A dark chamber at up to 40 °C needs its blind end closed by a wall that also supports and locates one end of the hood, which weighs roughly 1.5 kg with its optics. The hood is 178 mm wide and 58 mm high inside, with 3 mm bend radii. Measured from its front inner face, M3 screws come up through the deck at 10, 114 and 168 mm and down through the hood at 10 and 168 mm; at 152 mm a 3 mm dowel stands 3 mm out of the deck, and another must stand 3 mm up into a slot in the hood. All lie on a line 4 mm in from the flush ends of deck and hood, and a shield inside the chamber begins 9 mm from those ends. Yearly need: 800.

The wall is a spacer and a datum at once: its height sets the hood's roof above the deck, and its dowels set the roof sideways. I mill it from 6061-T6 plate, since a folded sheet would give neither a true height nor edges to thread.

It is 8 mm thick, centred on the screw line. An M3 thread in the edge then has 2.5 mm of metal on each side, and the inner face stays 1 mm clear of the shield. The width is 177.4 mm, 0.3 mm less than the hood at each side, so that the hood drops on without scraping. The upper corners have a 3.5 mm radius to clear the hood's 3 mm bends.

The lower dowel hole is reamed to 3.03 mm to slip over the deck's pin. The upper one is 2.98 mm and grips its own pin. One pin at each edge is enough, as the screws stop the wall from turning. The threads are 10 mm deep.

The part in OpenSCAD (millimetres):

```openscad
// End wall. x = 0 is the screw line, z = 0 the deck's top, and y = 48 the hood's front inner face.
// DECK and HOOD_Z are heights above the product's base; only their difference counts here.

$fn = 96;

DECK = 60;
DOWEL_TIGHT = 2.98;
DOWEL_SLIP = 3.03;
HOOD_Y = [48, 226];
HOOD_Z = 118;
END_T = 8;
END_SCREWS = [58, 162, 216];  // y
HOOD_SCREWS = [58, 216];      // y
WALL_DOWELS = [200];          // y
eps = 0.01;

// Round holes along z, on the wall's middle plane.
module holes(ys, d, zs) {
    for (y = ys)
        translate([0, y, zs[0]])
            cylinder(d = d, h = zs[1] - zs[0]);
}

// Outline with its two upper corners rounded.
module outline(a, b, high, r) {
    hull() {
        translate([a, 0])
            square([b - a, high - r]);
        for (y = [a + r, b - r])
            translate([y, high - r])
                circle(r);
    }
}

module bulkhead() {
    high = HOOD_Z - DECK;
    a = HOOD_Y[0] + 0.3;
    b = HOOD_Y[1] - 0.3;
    difference() {
        rotate([90, 0, 90])
            linear_extrude(END_T, center = true)
                outline(a, b, high, 3.5);
        holes(END_SCREWS, 3, [-eps, 10]);
        holes(HOOD_SCREWS, 3, [high - 10, high + eps]);
        holes(WALL_DOWELS, DOWEL_SLIP, [-eps, 6]);
        holes(WALL_DOWELS, DOWEL_TIGHT, [high - 6, high + eps]);
    }
}

bulkhead();
```
